- A drawer slides on this part's top, and any drawer below is kept from tipping by its underside.
- Datum: front edge of the bureau's side wall, at the level of the drawer's underside; y back, z up.
- The wall has a socket 8 deep, undercut at 76 degrees along its lower lip. At the wall's face it reaches from 20.1 below the drawer's underside to 0.2 above it. It is open at the back.
- The front rail offers a ledge 11 below the drawer's underside, from y 37 to 48. The back rail offers one from y 338 to 349, with a shoulder behind it.
- The drawer side covers the strip from 1 to 11 off the wall.
- Load: 40 N down. A drawer drawn out 250 presses up with about 27 N.
- The wall swells and shrinks by up to 1.5% along y in a year.
- Both rails are 22 thick.
- 400 needed a year.

Wall and runner move differently: over the 312 between the rails' shoulders the wall changes by up to 4.7 mm in a year, while a runner with its grain along y hardly changes. So the runner can be fixed at one end only. It is glued to the front rail and lies dry in the wall and on the back ledge.

At 309 long it stops 3 short of the back shoulder. A bureau built midway between dry and damp needs about 2.3 of that.

It is oak, cut from a moulded strip of one section and waxed. It stands 18 off the wall, 7 more than the drawer side needs. The tongue is 7.7 long with a flared underside that hooks into the socket. The lower half of each end is cut away for 11 mm, so the top lies flush with the rails.

The model, in CadQuery:

```python
"""Runner. x runs along it from its middle, which lies at the brief's y 191.5; y runs into the wall, and z = 0 is the top."""

from math import radians, tan
import cadquery as cq

TAIL_ANGLE = 76
FLARE = 1 / tan(radians(TAIL_ANGLE))
DOVE_TONGUE = 7.7
DOVE_HOOK = DOVE_TONGUE * FLARE
PLY = 4
DEPTH = 390
BACK_Y = DEPTH - PLY
RAIL = 22
RAIL_DEPTH = 48
LAP, LAP_GAP = 11, 3  # runners are glued to the front rail, and lie dry in the side and on the back rail
RUNNER = 18
RUNNER_LONG = BACK_Y - 2 * (RAIL_DEPTH - LAP) - LAP_GAP


def runner_section(wide):
    """The side's inner face is y = 0."""
    return cq.Workplane("YZ").polyline(
        [(-wide, 0), (DOVE_TONGUE, 0), (DOVE_TONGUE, -RAIL), (0, DOVE_HOOK - RAIL), (0, -RAIL), (-wide, -RAIL)]
    ).close()


wide = RUNNER

laps = (
    cq.Workplane("XY", origin=(0, 0, -RAIL))
    .rarray(RUNNER_LONG, 1, 2, 1)
    .box(2 * LAP, 2 * wide, RAIL / 2, centered=(True, True, False))
)

runner = runner_section(wide).extrude(RUNNER_LONG / 2, both=True).cut(laps)

result = runner
```
